Two of these complete the rim of a rectangular steam tank, one at each end; 1,200 a year. Measure from the tank's centre.

- The end wall's inner face is at x = 157 mm. The front and rear rims are 2 mm stainless sheet with their edges at y = ±120.5. All three are welded to this part.
- The top must be flush with those rims, because a gasket runs across the joints.
- The gasket is a push-on profile for 2 mm sheet. It grips 7 mm of the rim's inner edge, and its bulb runs 7.5 mm outside that edge. The bulb's centre line is at x = 147.5 and y = ±128, with corners of 40 mm radius.
- Heating elements are lifted out through the opening. They reach x = 130.5 at y = 90.5.
- Steam at 100 °C and 15 mbar.

The gasket decides the shape. A push-on profile can't turn a square corner, so the opening needs rounded ones. The bulb's line has a 40 mm radius and the gripped edge lies 7.5 mm inside it, which gives 32.5 mm.

The part is a flat strip, 241 mm long, that fits between the front and rear rims. Its straight band is 17 mm wide, from the end wall at 157 to the edge at 140. At each end a gusset runs 21 mm further along the neighbouring rim and carries the curve. The gusset stops at about 2 mm wide, so there is no feather edge to burn away in welding.

The elements' outer corner clears the curve by about 9 mm. Material is 2 mm stainless 304, the same thickness as the neighbours, so both faces line up and the channel grips evenly. It is laser cut and needs no bending.

The part in CadQuery (millimetres):

```python
"""Rim strip."""

import cadquery as cq

T = 2
TANK_W = 314
TANK_D = 279
RIM_W, GUSSET = 19, 21
SIDE_X = TANK_W / 2 + T
GASKET_R = 40
GASKET_IN = 11.5

edge, y = SIDE_X - RIM_W, TANK_D / 2 - RIM_W
opening = (
    cq.Workplane("XY")
    .rect(2 * edge, 2 * y)
    .extrude(T)
    .edges("|Z")
    .fillet(GASKET_R + GASKET_IN - RIM_W)
)
strip = (
    cq.Workplane("XY", origin=(edge - GUSSET, 0, 0))
    .box(GUSSET + RIM_W - T, 2 * y, T, centered=(False, True, False))
    .cut(opening)
)

result = strip
```
